- It carries a lamp head up and down a vertical screw, Tr16 × 4. Datum: screw axis at the part's lower end; y toward the lamp, mm.
- Four rail blocks bear on the plane y = -17, centred at x = ±55, z = 30.5 and 101.5, each with M4 on a 26 square.
- Bronze nut: barrel 28 × 27, flange face at z = -3. It pushes up through a rubber ring 27 × 6 on its top, and never pulls down.
- Two M5 shoulder screws, on a 38 circle at 30 and 210°, guide the flange; the part may rise 10 off the nut.
- An M8 inductive sensor at z = 20 must see the nut and no other metal.
- The lamp floor sits at z = 132, M5 at (±20, ±9). Cable-chain brackets sit at x = ±76, M4 at z = 58 and 74.
- Load: 60 N at 112 in front of the axis, and 250 N at up to 312. 200 a year.

One flat face for four rail blocks and a bore parallel to it decide the process: I mill this from aluminium plate as a T. The flange is 152 × 132 × 12 mm, and 12 mm also takes the M4 threads in its edges. A 56 × 34 mm boss runs the full height and carries the lamp floor straight down to the nut.

The load tips the carriage with 250 × 0.312 + 60 × 0.112 = 85 Nm. With the blocks 71 mm apart in height, each takes about 600 N, and the flange bends with about 11 MPa.

The nut's seat is 28.5 mm across and 30 mm deep, so the barrel is free to drop and the rubber ring bears on the seat's end. Above it a 20 mm bore clears the screw. At the sensor I mill a slot 8 mm wide, 18 mm high and 20 mm deep, open to the front. It keeps the aluminium away from the sensor's face and lets in a feeler gauge to set the gap.

The part in build123d (millimetres):

```python
"""Carriage. Its flange lies on the four runners, and the lamp floor sits on top. Its boss rests on a rubber ring on the nut; two headed pins keep the nut from turning, and limit the float."""

import math
from build123d import *

def quad(x, y, centre=(0, 0)):
    """The four corners of a rectangle about centre."""
    return [(centre[0] + i * x, centre[1] + j * y) for i, j in ((1, 1), (-1, 1), (-1, -1), (1, -1))]


def around(r, angles):
    """Points on a circle."""
    return [(r * math.cos(math.radians(a)), r * math.sin(math.radians(a))) for a in angles]


def moved(spots, by):
    return [(x + by[0], y + by[1]) for x, y in spots]


PITCH = {3: 0.5, 4: 0.7, 5: 0.8, 6: 1, 8: 1.25}
CLEAR = {3: 3.4, 4: 4.5, 5: 5.5, 6: 6.6, 8: 9}
LEAD_IN = 0.5
POST = 30
FRAME_Y = 180
SCREW_Y = -112
PLATE_T = 8
PLATE_Y = POST / 2 - FRAME_Y + PLATE_T
RAIL_X = 55
RUNNER = (34, 61)
RUNNER_H = 28
RUNNER_HOLES = quad(13, 13)
CARRIAGE_Z, CARRIAGE_H, CARRIAGE_W, CARRIAGE_T, BOSS_W = 508, 132, 152, 12, 56
BOSS_Y = SCREW_Y - PLATE_Y - RUNNER_H
RUNNERS = quad(RAIL_X, (CARRIAGE_H - RUNNER[1]) / 2, (0, CARRIAGE_H / 2))
RUNNER_SCREWS = [spot for runner in RUNNERS for spot in moved(RUNNER_HOLES, runner)]
NUT_D = 28
NUT_L = 27
NUT_HOLES = around(19, (30, 210))
SCREW_HOLE_D = 20
NUT_GAP = 3
NUT_FLOAT = 0.5
NUT_SENSOR = (-4, 20)
SENSOR_RELIEF = (18, 8, 20)
SENSOR_RELIEF_X = -14
BUFFER_T = 6
NUT_SEAT_DEPTH = NUT_L + BUFFER_T - NUT_GAP
TAIL_HOLES = quad(20, 9)
CHAIN_Z = 574
CHAIN_BRACKET_ZS = (-8, 8)
UP, DOWN = (Align.CENTER, Align.CENTER, Align.MIN), (Align.CENTER, Align.CENTER, Align.MAX)


def holes(d, spots, face=Plane.XY, depth=None):
    """Holes in the piece being built, at spots on that face: right through, or blind to depth."""
    with Locations(face), Locations(*spots):
        if depth:
            Cylinder(d / 2, depth, align=DOWN, mode=Mode.SUBTRACT)
        else:
            Hole(d / 2)


def tapped(d, spots, face, depth):
    """Blind metric threads; the core hole runs three pitches on."""
    holes(d, spots, face, depth)
    holes(d - PITCH[d], spots, face, depth + 3 * PITCH[d])


def seat(d, spots, face, depth):
    """A bore with its lead-in chamfer."""
    holes(d, spots, face, depth)
    with Locations(face), Locations(*spots):
        Cone(d / 2, d / 2 + LEAD_IN, LEAD_IN, align=DOWN, mode=Mode.SUBTRACT)


def block(size, at=(0, 0, 0), mode=Mode.ADD):
    """A box that stands on the point at."""
    with Locations(at):
        Box(*size, align=UP, mode=mode)


def facing(direction, origin):
    """An upright plane that looks along the level direction; its y is the height."""
    return Plane(origin, x_dir=Vector(0, 0, 1).cross(Vector(direction)), z_dir=direction)


CARRIAGE_SIDES = [facing((side, 0, 0), (side * CARRIAGE_W / 2, CARRIAGE_T / 2 - BOSS_Y, CHAIN_Z - CARRIAGE_Z)) for side in (1, -1)]
BOSS_SIDE = facing((-1, 0, 0), (-BOSS_W / 2, 0, 0))


def sensor_relief():
    with BuildSketch(facing((0, 1, 0), (SENSOR_RELIEF_X, BOSS_Y, NUT_SENSOR[1]))) as mouth:
        SlotOverall(*SENSOR_RELIEF[:2], rotation=90)
    return mouth.sketch


with BuildPart() as carriage:
    block((CARRIAGE_W, CARRIAGE_T, CARRIAGE_H), (0, CARRIAGE_T / 2 - BOSS_Y, 0))
    block((BOSS_W, 2 * BOSS_Y, CARRIAGE_H))
    seat(NUT_D + NUT_FLOAT, [(0, 0)], Plane.YX, NUT_SEAT_DEPTH)
    holes(SCREW_HOLE_D, [(0, 0)])
    holes(CLEAR[4], RUNNER_SCREWS, Plane.XZ)
    tapped(5, [(x, -y) for x, y in NUT_HOLES], Plane((0, 0, 0), (1, 0, 0), (0, 0, -1)), 12)
    extrude(sensor_relief(), -SENSOR_RELIEF[2], mode=Mode.SUBTRACT)
    holes(8, [NUT_SENSOR], BOSS_SIDE, BOSS_W / 2)
    tapped(5, TAIL_HOLES, Plane.XY.offset(CARRIAGE_H), 12)
    for side in CARRIAGE_SIDES:
        tapped(4, [(0, z) for z in CHAIN_BRACKET_ZS], side, 10)

result = carriage.part
```
